Inside a vacuum furnace's flange, each pole of the heating current passes from two solid conductors to one twisted lead. This part joins them, and must let go again when the furnace is taken out.

- Conductors: two nickel wires of 1.5 mm, side by side, entering from the rear. Their ends are straight for 14 mm.
- Lead: two twisted tantalum strands of 0.8 mm, entering from the front on the same axis. Its last 7 mm are straight.
- Current: 11 A DC, shared by the two conductors.
- The other pole's joint stands parallel, 11.3 mm away between centres. Keep at least 0.8 mm between them.
- 1e-10 mbar after a 250 °C bakeout, so no trapped gas and no solder.
- The fitter works with a small hand tool from one side.
- Two per cell, 80 a year.

Screws make this joint, because it has to open for service and solder is ruled out. The barrel is turned from 316L, 6.5 mm in diameter and 22.5 mm long, then cross-drilled and tapped.

The rear bore is 3.1 mm for 14 mm, which just admits both nickel wires side by side. Beyond it the bore narrows to 2.1 mm for the lead, and the step stops the conductors. The bore runs right through, so no gas is trapped.

Three M2 screws stand in one line, two on the conductors and one on the lead. A screw's tip bears on both wires below it and presses them against the wall. Round the wide bore the wall is 1.7 mm, about four turns of thread.

Steel conducts well enough here. Even over the full length, 0.74 µΩm × 22.5 mm / 25.6 mm² is 0.65 mΩ, which makes 0.08 W at 11 A. The two barrels stand 4.8 mm apart.

The part in OpenSCAD (millimetres):

```openscad
// Barrel.

$fn = 96;

BARREL_D = 6.5;
BARREL_L = 22.5;
BARREL_CHAMFER = 0.3;
BARREL_WIRE_BORE = 3.1;
BARREL_WIRE_DEPTH = 14;
BARREL_LEAD_BORE = 2.1;
BARREL_SCREW = 2;
BARREL_SCREW_ZS = [4, 11.25, 18.5];

eps = 0.01;

module chamfered_cylinder(d, h, c) {
    r = d / 2;
    rotate_extrude()
        polygon([
            [0, 0], [r - c, 0], [r, c],
            [r, h - c], [r - c, h], [0, h]
        ]);
}

module barrel() {
    difference() {
        chamfered_cylinder(BARREL_D, BARREL_L, BARREL_CHAMFER);

        // lead bore, right through
        translate([0, 0, -eps])
            cylinder(d = BARREL_LEAD_BORE, h = BARREL_L + 2 * eps);

        // wire bore, from the bottom
        translate([0, 0, -eps])
            cylinder(d = BARREL_WIRE_BORE, h = BARREL_WIRE_DEPTH + eps);

        // screw holes, from the axis out through the +x side
        for (z = BARREL_SCREW_ZS)
            translate([0, 0, z])
                rotate([0, 90, 0])
                    cylinder(d = BARREL_SCREW, h = BARREL_D);
    }
}

barrel();
```
